Design the guard round one 76.2 mm propeller of an indoor camera drone.

Origin on the rotor's axis at the underside of the lower plate, z up, angles from the arm, millimetres.
- Below: three arms, 6 wide and 2 thick, at 0°, 120° and 240°. Three 1.8 motor leads run out along the top of the one at 0°.
- Posts: 3.5 across, at radius 42.5 on 120° and 240°, from z = 2 to 27.
- Above: a plate from z = 27 to 29 with an 80.6 hole. It must bear on the posts only.
- Round it: a foam ring, 85 bore and 23 high, its lower edge at z = 3, held without glue.
- Below z = 2 stay within radius 42, clear of the bumpers.
- Side knocks of 50 N arrive through the foam; the blades must stay free.
- 8,000 a year, replaceable at home.

The wall must be stiff enough to stay off the blades yet not shatter, so it is moulded in impact-grade PP, 2 mm thick. Draft opens the bore from 78.6 mm at the top to 79.2 mm at the foot, so the tip gap is 1.2 to 1.5 mm.

The duct slides down the posts on two claws. They wrap 0.8 mm past each post's axis, and narrow flats stop sideways play. It stands on the arms at 120° and 240°; the notch over the third is 2.5 mm higher, for the leads. On top a 0.9 mm lip enters the plate's hole with 0.1 mm a side, and the shoulder stops 0.25 mm below the plate.

Ribs every 40° stretch the foam; a hoop carries its lower edge. The mould parts under the hoop, where the wall thins to 1.25 mm.

By estimate the gap closes at about 48 N on the flanks beyond the posts, just short of 50 N. That needs a test.

CAD program (FreeCAD, mm):

```python
"""Duct. An even wall with a hoop and ribs for the foam. It slides down two ring posts, stands on their spokes, and its lip fits the top ring."""

import FreeCAD as App
import Part
from FreeCAD import Vector
from math import hypot, radians, tan

PLATE = 2
POST_H = 25
SKID = 3.5  # bumper floor under the bottom plate
DECK = SKID + PLATE
CEILING = DECK + POST_H
ROOF = CEILING + PLATE
LEAD = 0.3  # lead-in chamfers
PLAY = 0.25  # a side, round what a moulding only locates
GRIP = 0.1  # a side, by which the ribs stretch the foam at their tops, and the hoop stands out past the claws
DRAFT, SHUT_DRAFT = 0.6, 3  # of moulded walls, and of openings where the mould's halves shut on each other
RING_POST_D = 3.5
RING_POST_R = 42.5  # from the rotor's axis
DUCT_BORE = 78.6  # at the lip: 1.2 mm of tip gap round a 3 inch (76.2) propeller
DUCT_WALL, FOOT_WALL = 2, 1.3  # between its ribs; under its hoop, where it passes the bumpers
DUCT_RELIEF = 0.25  # under the top plate, which bears on the posts
DUCT_RIBS, DUCT_RIB_W = 9, 1.2  # the foam sits on them and on a hoop
DUCT_ROOT_R = 0.5  # where ribs and claws leave the wall
LIP_WALL = 0.9
LIP_LEAD = 1
CLAW_BORE, CLAW_WALL, CLAW_REACH = RING_POST_D - 0.1, 1.2, 0.8  # snug at its foot on a ring post, which it wraps this far past its axis
WIRE_WAY = 2.5  # over the whole width of the arm, for three motor leads of 1.8, which the foam presses on the arm
FOAM_Z = 6.5
FOAM_BORE = 85  # a little under the duct's ribs, so that the ring holds by its stretch
RING_R = 44
ARM_W = 6
SPOKES = (0, 120, 240)  # from the arm, which points at the frame's centre; all in one piece with the plate
ORIGIN, AXIS = Vector(0, 0, 0), Vector(0, 0, 1)


DUCT_R = DUCT_BORE / 2 + DUCT_WALL
CLAW_R = RING_POST_R + CLAW_REACH
DUCT_H = ROOF - SKID


def lean(depth, angle=DRAFT):
    """How far a drafted wall of that depth leans."""
    return depth * tan(radians(angle))


def duct_notches():
    """Three notches straddle the spokes; the one over the arm is higher, for the motor's leads."""
    wide = ARM_W + 2 * PLAY
    x = DUCT_BORE / 2 - PLAY
    notches = []
    for angle, high in zip(SPOKES, (PLATE + WIRE_WAY, PLATE, PLATE)):
        for bottom, top, height in (
            (wide / 2 + lean(high, SHUT_DRAFT), wide / 2, high),
            (wide / 2 + 2 * LEAD, wide / 2 + LEAD / 2, 1.5 * LEAD),
        ):
            profile = Part.makePolygon([
                Vector(x, -bottom, 0), Vector(x, bottom, 0), Vector(x, top, height), Vector(x, -top, height), Vector(x, -bottom, 0),
            ])
            notch = Part.Face(profile).extrude(Vector(RING_R - DUCT_BORE / 2 + 2 * PLATE, 0, 0))
            notches.append(notch.rotated(ORIGIN, AXIS, angle))
    return notches[0].multiFuse(notches[1:])


def claw_pin():
    """The room in a claw: drafted, but for two narrow flats that hold the post without play up to the blades' height"""
    pin = Part.makeCone(CLAW_BORE / 2, CLAW_BORE / 2 + lean(DUCT_H), DUCT_H)
    return pin.common(Part.makeBox(2 * RING_POST_D, RING_POST_D, DUCT_H, Vector(-RING_POST_D, -RING_POST_D / 2, 0)))


def claw_section(start, r, z):
    """A claw's outline at that height, round a post on the x axis."""
    a, b = Vector(start, -r, z), Vector(RING_POST_R, -r, z)
    c, d = Vector(RING_POST_R, r, z), Vector(start, r, z)
    return Part.Wire([
        Part.LineSegment(a, b).toShape(),
        Part.Arc(b, Vector(RING_POST_R + r, 0, z), c).toShape(),
        Part.LineSegment(c, d).toShape(),
        Part.LineSegment(d, a).toShape(),
    ])


def rib_section(start, end, half, z):
    """A rib's outline at that height, along the x axis."""
    return Part.makePolygon([
        Vector(start, -half, z), Vector(end, -half, z), Vector(end, half, z), Vector(start, half, z), Vector(start, -half, z),
    ])


bore, lip = DUCT_BORE / 2, DUCT_BORE / 2 + LIP_WALL
seat, shoulder = FOAM_Z - SKID, CEILING - DUCT_RELIEF - SKID
high, claw = shoulder - PLATE, CLAW_BORE / 2 + CLAW_WALL
foot, wall, hoop = bore + FOOT_WALL + lean(high), DUCT_R + lean(high), CLAW_R + lean(high)
root = lip + LEAD  # claws and ribs start inside the wall

# The claws, cut back to their reach, and the ribs
claw_body = Part.makeLoft([claw_section(root, claw, PLATE), claw_section(root, claw - lean(high), shoulder)], True, True)
reach = Part.makeCone(hoop, CLAW_R, high, Vector(0, 0, PLATE))
claws = [claw_body.rotated(ORIGIN, AXIS, angle).common(reach) for angle in SPOKES[1:]]
rib_end = FOAM_BORE / 2 + GRIP
rib = Part.makeLoft([
    rib_section(root, rib_end + lean(high), DUCT_RIB_W / 2, PLATE),
    rib_section(root, rib_end, DUCT_RIB_W / 2 - lean(high), shoulder),
], True, True)
ribs = [rib.rotated(ORIGIN, AXIS, i * 360 / DUCT_RIBS) for i in range(DUCT_RIBS)]

outline = [
    (bore + lean(DUCT_H), 0), (foot - lean(PLATE), 0), (foot, PLATE), (hoop + GRIP, PLATE), (hoop + GRIP, seat), (wall, seat), (DUCT_R, shoulder),
    (lip, shoulder), (lip, DUCT_H - LIP_LEAD), (lip - LEAD, DUCT_H), (bore, DUCT_H),
]
profile = Part.makePolygon([Vector(x, 0, z) for x, z in outline + outline[:1]])
duct = Part.Face(profile).revolve(ORIGIN, AXIS, 360)
duct = duct.multiFuse(claws + ribs).removeSplitter()

roots = [
    e for e in duct.Edges
    if DUCT_R < hypot(e.CenterOfMass.x, e.CenterOfMass.y) < wall and seat + LEAD < e.CenterOfMass.z < shoulder - LEAD
]
duct = duct.makeFillet(DUCT_ROOT_R, roots)

pin = claw_pin().translated(Vector(RING_POST_R, 0, 0))
for angle in SPOKES[1:]:
    duct = duct.cut(pin.rotated(ORIGIN, AXIS, angle))
duct = duct.cut(duct_notches()).removeSplitter()

result = duct
Part.show(result)
```
